A rover's suspension arms turn on hubs, and a link keeps the two sides in balance. The link's 12 mm wide rod end sits between a pair of levers on each hub, on an M6 bolt 120 mm straight above the hub's axis. The hub is aluminium, 50 mm across, with a 54 mm collar 12.2 mm wide between the two levers, and they will be welded to it.

The same levers limit the swing to ±20°. A fixed 10 mm hardened dowel stands parallel to the axis, 35 mm straight below it, and reaches the lever nearer the body. The link pulls 137 N in normal use, shared by the pair. At the end of the swing up to 80 N m lands on the dowel. Make the pair from one design; that is four a year.

Link force alone would allow almost anything: 137 N over two levers is trivial. The stop decides the plate. With 80 N m at 35 mm the dowel pushes 2.3 kN on one edge of the 3 mm 6061, along a line. That edge is only about 10 mm from the hub's weld, which softens 6061-T6 to a yield near 115 MPa. It will dent at roughly three times that pressure, until about 2.2 mm of width bears, 0.12 mm deep. This adds 0.2° to the swing, which I accept at a stop.

It is a flat laser-cut piece. The outline runs from 39 mm radius round the hub to 10 mm round the 6.3 mm bolt hole, joined by straight tangents. The hub bore is 50.2 mm, so the plate slides on and stops against the collar, which spaces the pair for the rod end.

Opposite the lever a notch takes the dowel. Its ends touch the dowel's flank at 20° each way. Only 3.9 mm of plate is left between notch and bore, but the weld to the hub backs it up. Two 5.5 mm holes lie along the lever.

The part in FreeCAD (millimetres):

```python
"""Lever plate, about the hub's axis; +x is up, toward the link's bolt."""

import math
import FreeCAD as App
import Part
from FreeCAD import Vector

LEVER = 120
ROCKER_SWING = 20
CLEAR = {3: 3.4, 4: 4.5, 5: 5.5, 6: 6.6}
ROCKER_HUB_D = 50
ROCKER_STOP_R = 35
ROCKER_STOP_D = 10
LEVER_T = 3
LEVER_R = 39
LEVER_HOLES = (46, 84)
EYE_R = 10
EYE_HOLE = 6.3


def polar(radius, angle, about=Vector(0, 0, 0)):
    return about + Vector(radius * math.cos(math.radians(angle)), radius * math.sin(math.radians(angle)), 0)


def tapered(root, tip, length):
    """Two circles, length apart along x, and their common tangents."""
    angle = math.degrees(math.acos((root - tip) / length))
    end = Vector(length, 0, 0)
    root_arc = Part.Arc(polar(root, angle), polar(root, 180), polar(root, -angle))
    tip_arc = Part.Arc(polar(tip, -angle, end), polar(tip, 0, end), polar(tip, angle, end))
    lower = Part.LineSegment(polar(root, -angle), polar(tip, -angle, end))
    upper = Part.LineSegment(polar(tip, angle, end), polar(root, angle))
    return Part.Face(Part.Wire([g.toShape() for g in (root_arc, lower, tip_arc, upper)]))


# the stop dowel meets its ends
apex = Vector(ROCKER_STOP_D / 2 / math.sin(math.radians(ROCKER_SWING)), 0, 0)
notch = Part.Face(Part.makePolygon([
    apex,
    polar(2 * LEVER_R, 180 - ROCKER_SWING, apex),
    polar(2 * LEVER_R, 180 + ROCKER_SWING, apex),
    apex,
])).extrude(Vector(0, 0, LEVER_T))
notch = notch.cut(Part.makeCylinder(ROCKER_STOP_R - ROCKER_STOP_D / 2 - 1, LEVER_T))

plate = tapered(LEVER_R, EYE_R, LEVER).extrude(Vector(0, 0, LEVER_T))
plate = plate.cut(notch)
plate = plate.cut(Part.makeCylinder(ROCKER_HUB_D / 2 + 0.1, LEVER_T))
plate = plate.cut(Part.makeCylinder(EYE_HOLE / 2, LEVER_T, Vector(LEVER, 0, 0)))
for x in LEVER_HOLES:
    plate = plate.cut(Part.makeCylinder(CLEAR[5] / 2, LEVER_T, Vector(x, 0, 0)))

result = plate.removeSplitter()
Part.show(result)
```
